This is the casing of a hand-operated DN50 butterfly valve for 10 bar, clamped between pipe flanges 43 mm apart by four M16 bolts at 45 degrees, on a 125 or 120.7 mm circle. With heights from the pipe's axis, it holds a rubber liner on a 64 mm land 31 mm wide, with 84 mm recesses for its lips; stem bushes of 19 mm from -45 to -33 and from 33 to 51 (20.2 mm collar above), and of 22 mm from 110.35 to 130.35; a 34.8 mm plate at 131.5 on two M3 screws 28 mm apart; and a nameplate at 80.5 on two 2 mm pins 28.5 mm apart. The top, at 138, is ISO 5211 F05 with a 35 mm recess that must drain, and locates a cap by two opposite 9 mm spigots; we need 5,000 a year, and our drills reach ten diameters.

The shape is a ring with a neck, a foot and four lugs, so I sand cast it in grey iron. The parting lies midway between the pipe faces, with 2 degrees of draft both ways and filleted joints. The top flange's underside and the flutes' tops lie along the pull, so if they were level they would have no draft and tear the sand. The underside therefore rises at 2 degrees both ways from 123.5 mm at the parting, and meets the neck in a 2.5 mm fillet. A 4 mm rounding gives the flutes' tops at least 7 degrees. Nuts need a level seat, so a back spotfacer cuts a 13 mm one at 125 mm under each of the four bolt holes. It takes off at least 0.6 mm, and leaves the flange 13 mm thick there.

The ring is 93 mm across, which after draft leaves about 4 mm of iron round the lip recesses. The lugs are 13 mm thick. Their slots are 19 mm wide and run inwards, so they take both bolt circles.

All stem bores are cut from the top and step down, with a stop for each bush. The foot's floor is 183 mm deep, 9.9 diameters for the 18.5 mm drill. The seats in neck and foot are both 19 mm, so one reamer cuts both and is guided by the neck. The foot stays blind, so nothing can leak below.

Four 10 mm radius flutes in the neck give room for nuts and spanner under the top flange. A 4 mm hole drains the recess into one of them. Two holes are counterbored to 9.1 mm for the spigots. One side of the ring carries a flat pad.

The part in build123d (millimetres):

```python
"""Body."""

from functools import cache
from math import cos, radians, tan
from build123d import *

FACE_TO_FACE, RING_D = 43, 93  # EN 558 series 20
SEAT_D, SEAT_W, SEAT_EDGE, LIP_ROOM_D = 64, 31, 1, 84  # the land that carries the liner, and the recesses for its lips
BOLT_CIRCLE, SLOT_W, SLOT_RUN = 125, 19, 5.5  # EN 1092 PN10/16, four M16; the slots also take class 150
LUG_R, LUG_T = 17, 13
PAD_OUT, PAD_H, PAD_T, PAD_SLOPE = 47.5, 33, 41, 14
FOOT_DROP, FOOT_W, FOOT_T, FOOT_DRAFT = 67, 24, 31, 9
NECK_W, NECK_T, NECK_TOP, NECK_D = 37.5, 31, 97, 36
BASE_T, BASE_TOP = 35, 64
FLUTE_R, FLUTE_Z, FLUTE_ROUND = 10, (106, 122.5), 4  # hollows in the neck, under the bolt holes; the rounding drafts their tops
TOP, FLANGE_D, FLANGE_T = 138, 65, 13  # ISO 5211 F05
NUT_SEAT, NUT_STOCK = 13, 1.5  # spot faces under the flange, and how much thicker it is cast at the parting
TOP_CIRCLE, TOP_HOLE, RECESS_D = 50, 6.6, 35  # ISO 5211 F05
RECESS_H, CLIP_POCKET_H, DRAIN_D, DRAIN_ANGLE = 6.5, 1.15, 4, 135
BUSH_SEAT, NECK_BORE, TOP_SEAT, REAMED, MOUTH_EDGE = 19, 20.5, 22, 0.5, 0.3  # one reamer cuts the seats in neck and foot
SAND_DRAFT, SAND_FILLET, SAND_EDGE, SEAM_W, SEAM_H = 2, 2.5, 1.5, 1.4, 0.3
LINER_W = 47
BUSH_START = 33
BUSH_L = 20
FOOT_BUSH_L = 12
COLLAR_H = 2
FOOT_FLOOR, NECK_STEP = -BUSH_START - FOOT_BUSH_L, BUSH_START + BUSH_L - COLLAR_H
RETAINER_PITCH = 28
M3, M3_CORE, M3_DEPTH, M3_DRILLED = 3, 2.5, 8, 10
PLATE_Z = 80.5
TACK_D = 2
TACK_PITCH = 28.5
TACK_DRILLED = 6
SPIGOT_SEAT = 9.1
SPIGOT_SEAT_H = 3.5
PLATE_SEAT = Plane((-NECK_T / 2, 0, PLATE_Z), (0, -1, 0), (-1, 0, 0)).location


def cast_slab(outline, thickness, draft=SAND_DRAFT, edge=SAND_EDGE):
    """A (y, z) outline, drafted both ways from the parting at x = 0, with rounded edges."""
    with BuildPart() as slab:
        extrude(Plane.YZ * outline, thickness / 2, dir=(1, 0, 0), taper=draft)
        fillet(slab.edges().group_by(Axis.X)[-1], edge)
        mirror(about=Plane.YZ)
    return slab.part


def block(width, z0, z1, corner=2.5):
    with BuildSketch() as outline, Locations((0, (z0 + z1) / 2)):
        RectangleRounded(width, z1 - z0, corner)
    return outline.sketch


def flute():
    low, high = FLUTE_Z
    with BuildPart() as hollow:
        with BuildSketch(Plane.XZ) as half:
            with BuildLine():
                end = CenterArc((0, low), FLUTE_R, -90, 90)
                Polyline(end @ 1, (FLUTE_R, high), (0, high), end @ 0)
            make_face()
            fillet(half.vertices().group_by(Axis.Y)[-1].sort_by(Axis.X)[-1], FLUTE_ROUND)
        revolve(axis=Axis.Z)
    return hollow.part


def neck_head():
    """The neck's round top and its flange, whose underside rises both ways from the parting."""
    under = TOP - FLANGE_T
    with BuildPart() as head:
        with Locations((0, 0, under)):
            Cylinder(FLANGE_D / 2, 2 * FLANGE_T)
        split(bisect_by=Plane((0, 0, under - NUT_STOCK), z_dir=(-tan(radians(SAND_DRAFT)), 0, 1)))
        with BuildSketch(Plane.XZ):
            Polygon((0, NECK_TOP - 1.5), (NECK_T / 2 - 1, NECK_TOP - 1.5), (NECK_D / 2, NECK_TOP - 0.5), (NECK_D / 2, under),
                    (0, under), align=None)
        revolve(axis=Axis.Z)
        underside = head.faces().filter_by(GeomType.PLANE).sort_by(Axis.Z)[1]
        fillet(underside.inner_wires()[0].edges(), SAND_FILLET)
        split(bisect_by=Plane.YZ)
        mirror(about=Plane.YZ)
    return head.part


@cache
def body_casting():
    with BuildSketch() as lugs:
        with PolarLocations(BOLT_CIRCLE / 4, 4, 45):
            SlotCenterToCenter(BOLT_CIRCLE / 2, 2 * LUG_R)
        square = BOLT_CIRCLE * cos(radians(45))
        with GridLocations(0, square, 1, 2):
            Rectangle(square, 2 * LUG_R)
    with BuildSketch() as circle:
        Circle(RING_D / 2)
    ring = cast_slab(Rot(0, 0, 90) * circle.sketch, FACE_TO_FACE, edge=0.8)
    neck = cast_slab(block(NECK_W, 0, NECK_TOP), BASE_T)
    foot = cast_slab(block(FOOT_W, -FOOT_DROP, 0, corner=2.2), FOOT_T, edge=1)
    with BuildSketch() as pad:
        with Locations((-PAD_OUT, 0)):
            Rectangle(PAD_OUT / 2, PAD_H + 2 * PAD_SLOPE, align=(Align.MIN, Align.CENTER))
        chamfer(pad.vertices().group_by(Axis.X)[0], PAD_SLOPE)
        fillet(pad.vertices(), 4)
    with BuildPart() as casting:
        add(ring)
        for lump, blend in ((neck, SAND_FILLET + 0.5), (foot, SAND_FILLET + 0.5), (cast_slab(lugs.sketch, LUG_T), SAND_FILLET)):
            before = casting.part
            add(lump)
            fillet(new_edges(before, lump, combined=casting.part), blend)
        add(cast_slab(pad.sketch, PAD_T))
        with BuildSketch(Plane.YZ):  # the seam along the parting
            add([lugs.sketch, circle.sketch, pad.sketch, block(NECK_W, 0, NECK_TOP)])
            offset(amount=SEAM_H)
        extrude(amount=SEAM_W / 2, both=True, taper=30)
        # Both sides of the neck step in, one for the nameplate; the foot's sole slopes up from the parting
        with BuildSketch(Plane.XZ):
            Polygon((BASE_T / 2 + 1, BASE_TOP - 2), (BASE_T / 2 + 1, TOP), (NECK_T / 2, TOP), (NECK_T / 2, BASE_TOP + 1), align=None)
            Polygon((0, -FOOT_DROP), (BASE_T / 2, -FOOT_DROP), (BASE_T / 2, BASE_T / 2 * tan(radians(FOOT_DRAFT)) - FOOT_DROP), align=None)
            mirror(about=Plane.YZ)
        extrude(amount=NECK_W, both=True, mode=Mode.SUBTRACT)
        add(neck_head())
        with PolarLocations(TOP_CIRCLE / 2, 4, 45):
            add(flute(), mode=Mode.SUBTRACT)
        with BuildSketch(Plane.YZ):
            with PolarLocations((BOLT_CIRCLE - SLOT_RUN) / 2, 4, 45):
                SlotCenterToCenter(SLOT_RUN, SLOT_W)
        extrude(amount=LUG_T / 2 + SAND_FILLET, both=True, taper=-SAND_DRAFT, mode=Mode.SUBTRACT)
    return casting.part


def drilled(d, depth, point=118):
    """A blind hole down from z = 0, with the drill's point."""
    with BuildPart() as hole:
        with BuildSketch(Plane.XZ):
            Polygon((0, 0), (0, -depth - d / 2 / tan(radians(point / 2))), (d / 2, -depth), (d / 2, 0), align=None)
        revolve(axis=Axis.Z)
    return hole.part


def land_edge():
    """(x, radius) along the land and round its chamfer."""
    return [(0, SEAT_D / 2), (SEAT_W / 2 - SEAT_EDGE, SEAT_D / 2), (SEAT_W / 2, SEAT_D / 2 + SEAT_EDGE)]


with BuildPart() as body:
    add(body_casting())
    with BuildSketch():  # seat and recesses for the liner
        Polygon((0, 0), (LINER_W, 0), (LINER_W, LIP_ROOM_D / 2), (SEAT_W / 2, LIP_ROOM_D / 2), *land_edge()[::-1], align=None)
        mirror(about=Plane.YZ)
    revolve(axis=Axis.X, mode=Mode.SUBTRACT)
    with Locations((0, 0, TOP)):  # the stem's bore steps down, with a stop for each bush
        Hole((BUSH_SEAT - REAMED) / 2, TOP - FOOT_FLOOR)
        Hole(BUSH_SEAT / 2, TOP - FOOT_FLOOR - REAMED)
        add(drilled(NECK_BORE, TOP - NECK_STEP, 140), mode=Mode.SUBTRACT)
        Hole(RECESS_D / 2, RECESS_H)
        with Locations((0, 0, -RECESS_H)):
            CounterSinkHole(TOP_SEAT / 2, TOP_SEAT / 2 + MOUTH_EDGE, CLIP_POCKET_H + BUSH_L, 90)
        with PolarLocations(RECESS_D / 2, 1, DRAIN_ANGLE):
            Hole(DRAIN_D / 2, TOP - FLUTE_Z[0])
        with Locations((0, 0, -FLANGE_T)), PolarLocations(TOP_CIRCLE / 2, 4, 45):
            # level seats for the nuts, cut from below; a Hole would run up through the flange too
            Cylinder(NUT_SEAT / 2, FLANGE_T, align=(Align.CENTER, Align.CENTER, Align.MAX), mode=Mode.SUBTRACT)
        with PolarLocations(TOP_CIRCLE / 2, 4, 45):
            Hole(TOP_HOLE / 2, FLANGE_T)
        with PolarLocations(TOP_CIRCLE / 2, 2, 45):
            Hole(SPIGOT_SEAT / 2, SPIGOT_SEAT_H)
    with Locations((0, 0, TOP - RECESS_H)), GridLocations(0, RETAINER_PITCH, 1, 2):
        Hole(M3 / 2, M3_DEPTH)
        add(drilled(M3_CORE, M3_DRILLED), mode=Mode.SUBTRACT)
    with Locations(PLATE_SEAT), GridLocations(TACK_PITCH, 0, 2, 1):
        add(drilled(TACK_D, TACK_DRILLED), mode=Mode.SUBTRACT)

result = body.part
```
